- Links a servo to the crank of a submarine's bow planes, one above the other.
- Lower end: a rod end with an M4 female thread. The thread opens 20 mm above the eye's centre and is 12 mm deep.
- Upper end: a swivel 10 mm across, its centre 85 mm above the same eye. It has a plain cross hole of 4.1 mm, and an M4 set screw that grips what passes through.
- Neutral is set at the swivel during assembly.
- From neutral, the planes lift and lower rod and swivel by up to 10.6 mm. Above them is the compartment's lid, its underside 102 mm above the eye's centre at neutral.
- Push and pull: up to 176 N, with the servo stalled.
- Dry compartment, occasional condensation; two a year.

A 4 mm rod suits both ends without a step: it takes the M4 thread below and slides in the swivel's 4.1 mm hole above. Drawn stainless 316 comes to size and won't rust, so the work is only facing, chamfering and one thread.

The load is small for it. Over the thread's stress area, 8.8 mm², 176 N makes 20 MPa. Over 85 mm the rod would buckle only at π² x 193,000 x 12.6/85² = 3.3 kN.

It is 80 mm long. It starts 10 mm above the eye's centre, so 10 mm of thread engages, and ends level with the swivel's far side. The thread is 12 mm long, 2 mm more than engages. The upper end stays plain, so the set screw can grip it at whatever height neutral is found, within two limits. At full travel a flush end rises to 90 + 10.6 = 100.6 mm, only 1.4 mm under the lid, so whatever stands above the swivel once neutral is set must be cut off before the lid goes on. And if the end sinks more than 3 mm into the swivel, the screw loses its hold; the rod is then unscrewed a turn or two from the rod end.

The part in CadQuery (millimetres):

```python
"""Bow rod, upright on its threaded end: z = 0 is 10 mm above the eye's centre."""

import cadquery as cq

SEAM_Z = 85
ROD_D = 4
ROD_START = 10
ROD_OVER = 5

result = (
    cq.Workplane("XY")
    .circle(ROD_D / 2)
    .extrude(SEAM_Z - ROD_START + ROD_OVER)
    .faces("<Z or >Z")
    .edges()
    .chamfer(0.4)
)
```
